- Locks the speed-setting needle of a small air cylinder after adjustment.
- Needle: M5.5 x 0.5 thread, with a screwdriver slot in its end. The end stands 2.3 to 4.8 mm above the datum, depending on the setting, and must stay reachable.
- Datum: the top face of the needle's threaded bush, 7.2 mm across. Flush round it lies a thin rolled rim, which must not take the locking force.
- Tightened to about 0.3 N m with a small spanner, while a screwdriver holds the needle.
- Indoors, oily air; loosened and tightened at each adjustment.
- Two on every cylinder, 2,000 a year.

At its lowest the needle stands 2.3 mm above the datum, so the nut is 2 mm high. That gives almost four turns of the fine thread, less the needle's end chamfer, and keeps its end clear for the screwdriver.

It is turned and tapped from 7 mm hexagon bar in free-cutting brass C360, then nickel plated. The 30 degree chamfers cut each face back to a 6.9 mm circle. This stays inside the bush's 7.2 mm, so the nut presses on the bush alone and never on the rolled rim. Both faces are alike, and the nut works either way up.

A torque of 0.3 N m gives 0.3 / (0.2 × 0.0055) = 273 N. Spread over 13.6 mm² of face, that is 20 MPa, which brass bears easily. The hexagon's corners are trimmed to 7.7 mm.

The part in CadQuery (millimetres):

```python
"""Locknut."""

from math import cos, radians, tan
import cadquery as cq

M5_5 = (5.5, 0.5)
NUT_AF, NUT_CORNERS_D, NUT_H = 7, 7.7, 2


def crown(across_flats, corners_d, start, end):
    """The turned blank that chamfers a hexagon's corners at 30 degrees."""
    face = across_flats - 0.1
    drop = (corners_d - face) / 2 * tan(radians(30))
    outside = [
        (face, start),
        (corners_d, start + drop),
        (corners_d, end - drop),
        (face, end),
    ]
    return (
        cq.Workplane("XZ")
        .polyline([(0, start), *[(d / 2, z) for d, z in outside], (0, end)])
        .close()
        .revolve(360, (0, 0, 0), (0, 1, 0))
    )


nut = (
    cq.Workplane("XY")
    .polygon(6, NUT_AF / cos(radians(30)))
    .extrude(NUT_H)
    .intersect(crown(NUT_AF, NUT_CORNERS_D, 0, NUT_H))
    .faces(">Z")
    .workplane()
    .hole(M5_5[0])
)

result = nut
```
